The drive shaft of a rail trolley ends in a pillow block above the frame's side rail, a box tube 40 mm wide with 2 mm walls. This part joins block and rail. The block's foot is 15 mm thick and takes two M10 × 30 bolts, 105 mm apart, each over a 4 mm washer and tightened to 18 kN. From the middle between the bolts, a cover's wall stands 20 mm to one side, and a tensioning lug 93 mm to the rear. Chain pull adds about 240 N. The rail's inside can't be reached for nuts. The yearly need is 20, for use in damp air.

With no access for nuts, the threads have to be in this part, and a 2 mm tube wall can't hold an M10 thread at 18 kN. I use a 304 plate 12 mm thick. The bolts reach 30 − 4 − 15 = 11 mm into it, more than their own diameter, and stop 1 mm short of the rail.

The plate is 130 × 34 mm. Its length leaves 12.5 mm beyond each bolt's centre. Its width leaves 3 mm on each side for a weld along the rail's rounded corners, and keeps the plate 3 mm from the cover.

The outline is cut by laser, with 3 mm corners. The two holes are drilled and tapped, because a laser-cut bore is too rough for a thread that carries this preload.

CAD program (build123d, mm):

```python
"""Bearing pad."""

from build123d import *

BLOCK_PITCH = 105
PAD = (130, 34, 12)
Z = Vector(0, 0, 1)
SIDES = (-1, 1)
CUT = Mode.SUBTRACT
UP = (Align.CENTER, Align.CENTER, Align.MIN)


def place(origin, z=Z, x=None):
    """A frame at origin whose z (and x) point the given ways."""
    return Plane(origin, x_dir=x, z_dir=z).location


def both(half):
    return -half, half


def rounds(d, starts, way, length, mode=Mode.ADD):
    """Cylinders that run from each start along way."""
    with Locations(*(place(start, way) for start in starts)):
        Cylinder(d / 2, length, align=UP, mode=mode)


def drill(d, starts, way, depth):
    rounds(d, starts, way, depth, CUT)


def outline(points, radius=0):
    face = Face(Wire.make_polygon(points))
    return face.fillet_2d(radius, face.vertices()) if radius else face


def prism(face, plane, start, end, mode=Mode.ADD):
    extrude(plane.offset(start) * face, end - start, dir=plane.z_dir, mode=mode)


def rounded(xs, ys, radius):
    return outline([(xs[0], ys[0]), (xs[1], ys[0]), (xs[1], ys[1]), (xs[0], ys[1])], radius)


def slab(xs, ys, zs, radius, mode=Mode.ADD):
    prism(rounded(xs, ys, radius), Plane.XY, *zs, mode)


with BuildPart() as pad:
    slab(both(PAD[0] / 2), both(PAD[1] / 2), (0, PAD[2]), 3)
    drill(10, [(s * BLOCK_PITCH / 2, 0, 0) for s in SIDES], Z, PAD[2])  # M10

result = pad.part
```
